Fourteen hand-soldered leads leave the back of a 16-way connector on an equipment panel. If someone tugs a lead while laying the harness, the solder joint must not feel it. Design something to tie them to, good for 15 N on any one lead, in any direction.

Datum: the panel's inner face and the connector's centre. The connector's long axis is vertical. Its two M3 threaded tails come through at ±32 mm on that axis and stand 7.5 mm out; their nuts also hold the connector. Its body, 13 mm wide and 54 mm long, stands 4.5 mm out, and the solder tags end at 7.5 mm. The contacts stand in two rows on a 6 mm pitch, with a few wider gaps. Each joint gets a shrink sleeve, so leave at least 20 mm of free lead before the first tie. Dry air inside a cabinet; 400 a year.

The connector's own nuts are the only fixing on offer, so the bridge has two lugs that slip over the M3 tails. From them two 8 mm wide legs rise beside the connector and carry a bar across its full length.

It is one piece of 1.5 mm galvanised steel, laser cut and folded once. The upright passes 1 mm beside the connector body. The space between the legs is open, so a soldering iron and sleeves can get in.

The bar is 14 mm high and centred 31.5 mm from the panel, which leaves 24 mm of lead beyond the tags. Nine windows, 2.5 x 5 mm on the contacts' 6 mm pitch, leave eight rungs for cable ties. Tumbling takes the sharp edges off.

A 15 N sideways tug on an end rung puts 12.4 N on the nearer leg, or 12.4 x 31.5/3 = 130 MPa, below the 200 MPa or more at which this steel usually yields, though its standard sets no minimum.

The part in OpenSCAD (millimetres):

```openscad
// Socket tie bridge.

$fn = 96;

PANEL_T = 2.5;
SOCKET_ROWS = 8;
BLADE_PITCH = 6;
TIE_T = 1.5;
TIE_X = 7.5;
TIE_Y = 34;
TIE_BAR = 14;
TIE_LUG = 8;
TIE_WINDOW = [5, 2.5];
CLEAR_3 = 3.4;
eps = 0.01;

function guide_offset(rows) = rows * BLADE_PITCH / 2 + 8;

function arc(centre, r, from, to, steps = 24) =
    [for (i = [0 : steps]) let (a = from + (to - from) * i / steps)
        centre + r * [cos(a), sin(a)]];

// The section of a sheet along its middle line, bent at an inner radius of one thickness.
module folded(thickness, start, corner, end) {
    half = thickness / 2;
    centre = corner + 1.5 * thickness * [1, 1];
    polygon(concat(
        [[start[0], start[1] - half]],
        arc(centre, 2 * thickness, 270, 180),
        [[end[0] - half, end[1]], [end[0] + half, end[1]]],
        arc(centre, thickness, 180, 270),
        [[start[0], start[1] + half]]
    ));
}

rows = SOCKET_ROWS;

guide = guide_offset(rows);
x = -TIE_X - TIE_T / 2;
rung = TIE_Y - PANEL_T;

module bridge() {
    difference() {
        rotate([90, 0, 0])
            linear_extrude(2 * guide + TIE_LUG, center = true)
                folded(TIE_T, [TIE_LUG / 2 + 1, TIE_T / 2], [x, TIE_T / 2], [x, rung + TIE_BAR / 2]);

        // Opening between the two lugs, below the bar
        translate([-2 * TIE_X, -guide + TIE_LUG / 2, -eps])
            cube([4 * TIE_X, 2 * guide - TIE_LUG, rung - TIE_BAR / 2 + eps]);

        // Tie windows
        for (i = [0 : rows])
            translate([-TIE_X, (i - rows / 2) * BLADE_PITCH, rung])
                cube([2 * TIE_X, TIE_WINDOW[1], TIE_WINDOW[0]], center = true);

        // Screw holes in the lugs
        for (side = [-1, 1])
            translate([0, side * guide, -eps])
                cylinder(d = CLEAR_3, h = TIE_T + 2 * eps);
    }
}

bridge();
```
